In the pelvis of a toy robot, this part makes one leg go back as far as the other comes forward. Datum: its own axis, which rises 12 degrees toward the front, and its middle plane.
- Pivot: a fixed acetal cone, 9.4 mm across at the middle plane, narrowing forward at 13 degrees to its axis. A rib 2.15 mm ahead of the middle plane keeps the part on it.
- Each leg has an acetal crank plate, 12.6 to 16.6 mm from the axis, with an eye 7.2 mm high and 6.1 mm long from front to rear. As one eye rises 5.1 mm, the other falls as much, and both tilt 12 degrees.
- Two springs with hooks of 0.6 mm wire pull upward, from pegs 27.6 mm above the axis, 4.7 mm ahead of the middle plane and 6.8 mm to either side, with about 4 N each when the part is level.
- Worst case: 290 N on both ends in the same direction.
- Runs dry, for the toy's life. 100,000 a year.

The ends must turn and tilt in the eyes, so they are balls, 7 mm across with 0.2 mm of play. I set them 14.9 mm from the axis. For 5.1 mm of travel the part then tilts 20 degrees, and the balls draw in to 14.0 mm, still within the crank plates.

Cone and cranks are acetal too, and dry acetal wears faster on itself than on other plastics, and can squeak. The part swings slowly and carries little in play, so I still choose acetal, but wear and noise over the toy's life are yet to be tested on the real pair. If they are too much, this part alone changes to PBT. I keep hub and arms 4 mm thick, and cut the balls flat to that thickness. So it is parted in its middle plane, and the tapered bore is formed from its wide side without a slide.

The arms taper from the hub to a 4.6 mm neck. At 290 N the worst section, about 3 mm inside the ball's centre, sees some 43 MPa in bending, under acetal's 60. The hub is 16.4 mm across and keeps 3 mm round the bore's wide end. Two ears, 2 mm thick with 1.4 mm holes, take the springs' hooks.

The part in build123d (millimetres):

```python
"""Rocker. Its ball ends lie in the eyes of the hip cranks, so one leg goes back as far as the other goes forward."""

import math
from build123d import *

PIVOT_PLAY = 0.1  # between cone and bore, on the diameter
LEFT, RIGHT = 1, -1


def both(half):
    """A symmetric outline from its corners at u >= 0, listed upward."""
    return [*half, *((-u, v) for u, v in reversed(half) if u)]


ROCKER_RISE = 12
ROCKER_T = 4
ROCKER_ARM = 14.9
ROCKER_R = 8.2
ROCKER_POST_R = 4.7
BALL_R = 3.5
BALL_NECK = 2.3
ROCKER_TAPER = ROCKER_RISE + 1  # of its post, which can so be drawn from the mould
SPRING_EYE = (7.1, 5.5)
SPRING_HOLE_R = 0.7
SPRING_EAR = (2.2, 2)


def tan(degrees):
    return math.tan(math.radians(degrees))


def cone(at, radius, h0, h1, draft=0):
    """A round feature from h0, where it has the radius, to h1; it widens on the way by the draft."""
    plane, length = Plane((*at, h0), x_dir=(0, -1, 0), z_dir=(0, 0, h1 - h0)), abs(h1 - h0)
    return Solid.make_cone(radius, radius + length * tan(draft), length, plane) if draft else Solid.make_cylinder(radius, length, plane)


def cut(tools):
    add([solid for tool in tools for solid in tool.solids()], mode=Mode.SUBTRACT)


SPRING_EYES = [(way * SPRING_EYE[0], SPRING_EYE[1]) for way in (LEFT, RIGHT)]


def rocker_post(more, start, end):
    return cone((0, 0), ROCKER_POST_R + more - end * tan(ROCKER_TAPER), end, start, ROCKER_TAPER)


neck, (ear_r, ear_t) = ROCKER_ARM - 2, SPRING_EAR
with BuildPart() as rocker:
    with GridLocations(2 * ROCKER_ARM, 0, 2, 1):
        Sphere(BALL_R, rotation=(0, 90, 0))
    with BuildSketch():
        Circle(ROCKER_R)
        Polygon(*both([(5, -6), (neck, -BALL_NECK), (neck, BALL_NECK), (5, 6)]), align=None)
    extrude(amount=ROCKER_T / 2, both=True)
    Box(2 * ROCKER_ARM + 3.2, 30, ROCKER_T, mode=Mode.INTERSECT)
    add([cone(at, ear_r, -ear_t / 2, ear_t / 2) for at in SPRING_EYES])
    cut([rocker_post(PIVOT_PLAY / 2, -ROCKER_T, ROCKER_T), *(cone(at, SPRING_HOLE_R, -ROCKER_T, ROCKER_T) for at in SPRING_EYES)])  # the ears take the springs' hooks

result = rocker.part
```
